Before a pallet is loaded, an air cylinder pushes it sideways with 754 N against a fixed fence, which sets its place. Measure x from the trailing edge of the stopped pallet and z from the top of the conveyor chains. The pallet is 1,000 or 800 mm long and touches with three blocks along its side. It arrives along x and may be 2 mm over the line or slightly askew. Three stays, 8 mm thick, stand at x 135, 495 and 855; their faces lie 5 mm behind the pallet's line, from z −17 to +38. A lifting frame comes down to z +78 above. The hall is dry and dusty, and 25 fences are needed a year.

The fence needs a straight face along the pallet and a way in for one that arrives askew. A single strip of 5 mm S235, 50 mm high, fills the space between the pallet's line and the stays and is welded to them. It is laser cut and bent once.

The first 110 mm flare outward by 45 mm, so a pallet's corner slides in and does not butt the end. The strip runs from x −105 to 1,015, past both ends of the longer pallet.

Each block presses with about 250 N. Midway between stays 360 mm apart that is 250 x 360 / 4 on 208 mm³, or 108 MPa. The top edge is at z +43, well under the lifting frame. Edges are broken by 0.3 mm.

CAD program (CadQuery, mm):

```python
"""Pallet fence. Its x is the brief's x plus 385; y = 0 is the pallet's line, with the stays toward +y; z = 0 is 18 above the top of the chains."""

import math
import cadquery as cq

EDGE_BREAK = 0.3  # on the cut edges that a hand meets
PALLET_GUIDE_T = 5
FENCE_X = (280, 1400)


def flared_guide(x0, x1, edge):
    """Flared at its start, to lead an empty pallet in."""
    t = PALLET_GUIDE_T
    bend = x0 + 110
    angle = math.atan2(45, 110)
    inner_bend = bend + t * math.tan(angle / 2)

    guide = (
        cq.Workplane("XY")
        .polyline([
            (x0, 45),
            (bend, 0),
            (x1, 0),
            (x1, t),
            (inner_bend, t),
            (x0 + t * math.sin(angle), 45 + t * math.cos(angle)),
        ])
        .close()
        .extrude(50 / 2, both=True)
    )
    # the inner radius of the fold is t, the outer 2 t
    guide = guide.edges("|Z").edges(cq.selectors.NearestToPointSelector((bend, 0, 0))).fillet(2 * t)
    guide = guide.edges("|Z").edges(cq.selectors.NearestToPointSelector((inner_bend, t, 0))).fillet(t)

    # the outline of both faces; the chamfer runs on round the fold
    return guide.edges().filter(
        lambda e: e.geomType() == "LINE" and e.Length() > t + 1 and abs(e.Center().x - bend) > t
    ).chamfer(edge)


result = flared_guide(*FENCE_X, EDGE_BREAK)
```
